The trolley's platform is narrow so that it can fold. We need a piece at each side that the user turns outward by hand to widen it, and inward to put it away.

It turns on a fore-and-aft axis between two cross members: a 15.9 mm tube with 1.5 mm wall in front and a 12.7 mm tube with 1 mm wall behind, their centres 273 mm apart. We can drill their facing walls to suit you. The platform's side tube, 15.9 mm, runs parallel to that axis, 60.3 mm outward and at the same height.

Turned out, it should lie level on the side tube and reach at least 100 mm from the axis. Turned in, it must go below the deck and stay within 146 mm of the axis. A rest under the front tube stops the first one there, and the second lies on the first. Cases of up to 40 kg are set on it. It should go in without loose fasteners. 200,000 a year, for outdoor use.

Without fasteners, the piece has to spring into its own hinge. A bail of 4 mm spring-steel wire does that: the front end is put into its drilled hole first, the bail is squeezed by about 43 mm, and the rear end snaps into the other hole.

The pins span 284 mm, almost to the tubes' far walls, so they sit 11 to 14 mm deep. The program draws the bail as sprung in. It must be bent with its two outer corners 8° more open, which spreads the free pins by about 32 mm, so that they press into their holes; the last 11 mm of the squeeze bring the second pin clear of its tube. From the pins the wire climbs 9.9 mm within the first 44 mm. That is half the side tube plus half the wire, so beyond the knee the bail lies level on the side tube, which takes the load directly.

It reaches 119 mm to an outer bar 160 mm long, and the arms taper in towards it. Turned over, the same step puts it below the deck, inside the 146 mm limit. All bends are 8 mm on the centreline, an inside radius of 1.5 wire diameters. The wire is formed from coil and powder coated.

CAD program (FreeCAD, mm):

```python
"""Wing."""

import math

import FreeCAD as App
import Part
from FreeCAD import Vector

TUBE = 15.875
SMALL_TUBE = 12.7
WALL = 1
PLATFORM_WALL = 1.5
WIRE = 4
NOSE_X = 326
CROSS_X = 53
WING_REACH = 119
WING_BAR = 160
WING_BEND = 8
WING_PIN = 18.6
WING_SEAT = 0.4  # the pins' rims bear on the tubes' hollow far walls, so far short of their bottoms
WING_KNEE, WING_CRANK = 44, (TUBE + WIRE) / 2  # both wings lie level on the platform's sides
WING_FROM, WING_TO = CROSS_X - SMALL_TUBE / 2 + WALL + WING_SEAT, NOSE_X + TUBE / 2 - PLATFORM_WALL - WING_SEAT
WING_X = (WING_FROM + WING_TO) / 2


def mirrored(corners, radii):
    """A bent centre line through the corners of the near side, and back through those of the far side."""
    near = [Vector(*p) for p in corners]
    points = near + [Vector(p.x, -p.y, p.z) for p in near[::-1]]
    edges = []
    start = points[0]
    for before, corner, after, radius in zip(points, points[1:], points[2:], radii + radii[::-1]):
        u = (corner - before).normalize()
        v = (after - corner).normalize()
        half = u.getAngle(v) / 2
        setback = radius * math.tan(half)
        bend_from, bend_to = corner - u * setback, corner + v * setback
        bend_mid = corner + (v - u).normalize() * (radius / math.cos(half) - radius)
        edges.append(Part.LineSegment(start, bend_from).toShape())
        edges.append(Part.Arc(bend_from, bend_mid, bend_to).toShape())
        start = bend_to
    edges.append(Part.LineSegment(start, points[-1]).toShape())
    return Part.Wire(edges)


def wing_path():
    """Its pins lie on y and turn in the platform; it reaches out along x."""
    root = WING_TO - WING_X - WING_PIN
    knee = root - (root - WING_BAR / 2) * WING_KNEE / WING_REACH
    corners = [(0, -root - WING_PIN, 0), (0, -root, 0), (WING_KNEE, -knee, WING_CRANK), (WING_REACH, -WING_BAR / 2, WING_CRANK)]
    return mirrored(corners, [WING_BEND] * 3)  # sprung in, its outer bar bows a little; it is drawn straight


path = wing_path()
profile = Part.Wire(Part.makeCircle(WIRE / 2, Vector(0, WING_X - WING_TO, 0), Vector(0, 1, 0)))

result = path.makePipeShell([profile], True, False, 1)
Part.show(result)
```
